The main reducer of a robot stands on the base's top face, and its grease must stay in. Design the stationary cover round it that carries the output's lip seal.

Heights count from the base's face, which is flat and 428 mm across; radii count from the vertical axis.
- Reducer flange: 392 mm across, 35 high. Sixteen screws on a 370 circle have heads that reach 47.
- Above the flange the case is 350 across, up to 47.
- Output: 320 across, turning a full circle at up to 118°/s.
- Lip seal: 320 × 360 × 20.
- The turning turret's underside is at 73.
- A stop lever comes as near as radius 227.

The cover bears no load from the arm. Coolant mist outside, soft grease inside. Quantity: 400 a year.

A ring this large and hollow would waste most of a solid blank, so it is sand cast in A356, turned all over and painted. It carries only a seal, and aluminium is strong enough.

It is 434 mm across, 10 mm clear of the lever, and 71 high, which leaves 2 mm under the turret. Its 392 bore centres it on the reducer's flange and runs up to 48, 1 mm over the screw heads. Above that it closes to a 350 shoulder, 3 mm thick, which backs the lip seal in its 360 seat, 20 deep.

Grease could still creep out along the flange. A 2.8 mm chamfer at the mouth of the bore traps a 2 mm O-ring between ring, flange and the base's face, so no groove is cut.

Four M6 screws on a 414 circle pass through the 21 mm wall, outside the flange. Their heads sink 12 mm, so none can touch the turret.

The model, in build123d:

```python
"""Base seal ring."""

import math
from typing import NamedTuple
from build123d import *

DRAFT = 1


def up(z, x=0, y=0):
    return Plane((x, y, z), (1, 0, 0), (0, 0, 1))


def polar(r, angle):
    return r * math.cos(math.radians(angle)), r * math.sin(math.radians(angle))


def ring(pcd, count, start=None):
    """Points on a bolt circle; they straddle the x axis unless a start is given."""
    return [polar(pcd / 2, (180 / count if start is None else start) + 360 * k / count) for k in range(count)]


def slope(length, angle=DRAFT):
    return length * math.tan(math.radians(angle))


PITCH = {3: 0.5, 4: 0.7, 5: 0.8, 6: 1, 8: 1.25, 10: 1.5, 12: 1.75, 16: 2}
TAP_DRILL = {3: 2.5, 4: 3.3, 5: 4.2, 6: 5, 8: 6.8, 10: 8.5, 12: 10.2, 16: 14}
CLEAR = {3: 3.4, 4: 4.5, 5: 5.5, 6: 6.6, 8: 9, 10: 11, 12: 13.5, 16: 17.5}
SINK = {4: 8, 5: 10, 6: 11, 8: 14, 10: 18, 12: 20, 16: 26}
CORD = 3
THIN_CORD = 2
FACE_GROOVE = {CORD: (4, 2.3), THIN_CORD: (2.7, 1.5)}  # width, depth
CORNER_GROOVE = 1.4 * THIN_CORD


class Reducer(NamedTuple):
    """A cycloidal reducer seats with its case flange on z = 0."""
    case: float
    flange: float
    thick: float
    back: float
    ahead: float
    output: float
    face: float
    case_pcd: float
    case_count: int
    case_bolt: int
    out_pcd: float
    out_count: int
    out_bolt: int
    bore: float
    ratio: float

    @property
    def case_holes(self):
        return ring(self.case_pcd, self.case_count)

    @property
    def out_holes(self):
        return ring(self.out_pcd, self.out_count)


J1_REDUCER = Reducer(350, 392, 35, 28, 47, 320, 78, 370, 16, 12, 290, 30, 16, 130, 35)


def lathe(points, plane=Plane.XY, x=0, y=0):
    """The solid that an outline of (diameter, z) sweeps about the plane's normal."""
    outline = Face(Wire.make_polygon([(d / 2, 0, z) for d, z in points]))
    return Solid.revolve(outline, 360, Axis.Z).moved(plane.location * Pos(x, y))


class Holes(NamedTuple):
    """Drilled, tapped or reamed holes, with a counterbore (diameter, depth) if sink is given. A port has a fine pitch, and is drilled on through its wall."""
    name: str
    plane: Plane
    points: list
    d: float
    depth: float
    kind: str = "drill"
    through: bool = False
    sink: tuple = None
    fine: float = 0
    wall: float = 0

    @property
    def pitch(self):
        return self.fine or PITCH.get(self.d, 0)

    @property
    def drill(self):
        return {"drill": self.d, "tap": self.d - self.fine if self.fine else TAP_DRILL.get(self.d), "ream": round(self.d, 1) - (0.2 if self.d < 13 else 0.5)}[self.kind]

    @property
    def drilled(self):
        """How deep the drill's full diameter goes."""
        return max(self.wall, self.depth + (0 if self.through else {"drill": 0, "tap": 2.5 * self.pitch, "ream": 1}[self.kind]))

    def solids(self):
        outline = [(0, 0), *([(self.sink[0], 0), (self.sink[0], -self.sink[1]), (self.d, -self.sink[1])] if self.sink else [(self.d, 0)]),
                   (self.d, -self.depth)]
        if self.drilled > self.depth:
            outline += [(self.drill, -self.depth), (self.drill, -self.drilled)]
        outline.append((0, -self.drilled - (0 if self.through else slope(self.drill / 2, 31))))
        return [lathe(outline, self.plane, x, y) for x, y in self.points]


def clearance(name, plane, points, size, depth, sunk=0):
    return Holes(name, plane, points, CLEAR[size], depth, "drill", True, (SINK[size], sunk) if sunk else None)


def machine(features):
    """Cuts the features from the part that is being built."""
    add([solid for feature in features for solid in feature.solids()], mode=Mode.SUBTRACT)


J1_RING_SCREWS = ring(414, 4)


def steps(start, *lands):
    """An outline of (diameter, z) from lands given as (diameter, where it ends)."""
    ends = [start, *(z for _, z in lands)]
    return [point for (d, z), begin in zip(lands, ends) for point in ((d, begin), (d, z))]


class Turned(NamedTuple):
    """Outside and inside from the low end up, grooves as (diameter, from, to), and the chamfer of its edges."""
    outside: list
    inside: list = ()
    grooves: list = ()
    edge: float = 0.5

    def outline(self):
        """The half section, counter-clockwise, with its outer corners chamfered."""
        inside = self.inside or [(0, self.outside[0][1]), (0, self.outside[-1][1])]
        points, result = [Vector(d / 2, z) for d, z in [*self.outside, *inside[::-1]]], []
        for before, here, after in zip(points[-1:] + points, points, points[1:] + points[:1]):
            a, b = here - before, after - here
            size = round(min(self.edge, 0.4 * a.length, 0.4 * b.length), 1)
            square = a.normalized().cross(b.normalized()).Z > 0.99
            result += [here - a.normalized() * size, here + b.normalized() * size] if square and here.X > 0 and min(a.length, b.length) > 0.55 and size >= 0.2 else [here]
        return [(round(2 * p.X, 3), round(p.Y, 3)) for p in result]

    def land(self, groove):
        """The diameter that a groove is cut into."""
        middle = (groove[1] + groove[2]) / 2
        lands = [a[0] for side in (self.outside, self.inside) for a, b in zip(side, side[1:]) if a[1] < middle < b[1] and a[0]]
        return max(lands) if groove[0] > sum(lands) / len(lands) or len(lands) == 1 else min(lands)


def turn(shape):
    """Revolves a turned outline into the part that is being built, and cuts its grooves."""
    add(lathe(shape.outline()))
    for d, low, high in shape.grooves:
        land = shape.land((d, low, high))
        past = land + math.copysign(1, land - d)
        add(lathe([(d, low), (past, low), (past, high), (d, high)]), mode=Mode.SUBTRACT)


def chamfered(side, size):
    """An inside whose mouth takes an O-ring."""
    (d, z), *rest = side
    return [(d + 2 * size, z), (d, z + size), *rest]


class SealRing(NamedTuple):
    """Sits on a reducer's case flange with an O-ring, covers its screws and carries the lip seal on its output.
    Where the link has no face all round the flange, the ring sits on the case's nose, and seals there."""
    reducer: Reducer
    d: float
    height: float
    seal: tuple
    screws: list
    on_nose: bool = False

    @property
    def inside(self):
        unit = self.reducer
        lands = [(unit.flange + 1, unit.thick + unit.case_bolt + 1), (unit.case, unit.ahead + 1)] if self.on_nose else [(unit.flange, unit.ahead + 1)]
        return chamfered(steps(0, *lands, (self.seal[1] - 10, self.height - self.seal[2]), (self.seal[1], self.height)), 1 if self.on_nose else CORNER_GROOVE)

    @property
    def nose_ring(self):
        """The height of the O-ring on the nose."""
        return self.reducer.ahead - 3.5

    @property
    def shape(self):
        width, depth = FACE_GROOVE[THIN_CORD]
        grooves = [(self.reducer.case + 2 * depth, self.nose_ring - width / 2, self.nose_ring + width / 2)] * self.on_nose
        return Turned(steps(0, (self.d, self.height)), self.inside, grooves, 1.5)

    @property
    def cuts(self):
        return [clearance("screws", up(self.height), self.screws, 6, self.height, self.height - RING_GRIP)]


RING_GRIP = 59
J1_RING = SealRing(J1_REDUCER, 434, 71, (320, 360, 20), J1_RING_SCREWS)
shape = J1_RING.shape
features = J1_RING.cuts

with BuildPart() as piece:
    turn(shape)
    if features:
        machine(features)

result = piece.part
```
